In a dial pressure gauge, this part passes a pull of about 0.4 N from the sensing tube to a small geared lever. It turns freely on two rivets whose centres are 10.64 mm apart when the train is taut; each has a 1.6 mm shank, 0.7 mm long between its shoulder and a 2.6 mm head. The motion is slow, a few degrees at one end and nearly 40 at the other, dry and indoors, and a light spring keeps the part in tension; 200,000 are needed a year.

The pull is tiny, so free turning and a repeatable length decide the shape. A flat strip of brass C260, 0.5 mm thick, leaves 0.1 mm on each side between shoulder and head. Piercing and blanking in one die fixes the distance between the holes, and tumbling takes off the burrs that would drag.

The holes are 1.7 mm, 0.1 mm over the shanks. Under tension each rivet bears on the outer side of its hole, so the holes are 10.54 mm apart to give 10.64 mm between the rivets. The eyes are 3.2 mm in diameter and cover the 2.6 mm heads. Between them the strip narrows to 1.5 mm, where 0.4 N on 0.75 mm² is about 0.5 MPa.

CAD program (build123d, mm):

```python
"""Link."""

from build123d import *

TUBE_R = 20
ROOT_ANGLE = 250
TUBE_SWEEP = 225
TIP_L = 3.2
TIP_ANGLE = ROOT_ANGLE - TUBE_SWEEP
CAP_DEPTH = 3.5
CAP_R = 0.5
LUG_L = 5.3
CAP_FLOAT = 0.5  # the cap on the tube's end, which carries one rivet, slides this far each way, and is soldered with its eye on a pin of the fixture
LEVER_T = 0.5
EYE_D = 3.2
LINK_HOLE = 1.7
LINK_W = 1.5
MODULE = 0.3
PINION_TEETH = 10
WHEEL_TEETH = 90
ARBOR_ANGLE = -20
TAIL_L = 3.9
TAIL_ANGLE = -28
LINK_PLAY = 0.1


def polar(radius, angle):
    return Vector(radius, 0).rotate(Axis.Z, angle)


CENTRES = MODULE * (PINION_TEETH + WHEEL_TEETH) / 2
ARBOR_AT = polar(CENTRES, ARBOR_ANGLE)
TIP_AT = polar(TUBE_R, TIP_ANGLE) + polar(TIP_L, TIP_ANGLE - 90)
CAP_AT = TIP_AT + polar(CAP_FLOAT + CAP_R / 2 - CAP_DEPTH, TIP_ANGLE - 90)
LUG_AT = CAP_AT + polar(LUG_L, TIP_ANGLE - 90)
TAIL_AT = ARBOR_AT + polar(TAIL_L, TAIL_ANGLE)
LINK = LUG_AT - TAIL_AT
LINK_L = LINK.length - LINK_PLAY  # the link is taut: each rivet bears on the far side of its hole

with BuildPart() as link:
    with BuildSketch():
        Rectangle(LINK_L, LINK_W, align=(Align.MIN, Align.CENTER))
        with Locations((0, 0), (LINK_L, 0)):
            Circle(EYE_D / 2)
            Circle(LINK_HOLE / 2, mode=Mode.SUBTRACT)
    extrude(amount=LEVER_T)

result = link.part
```
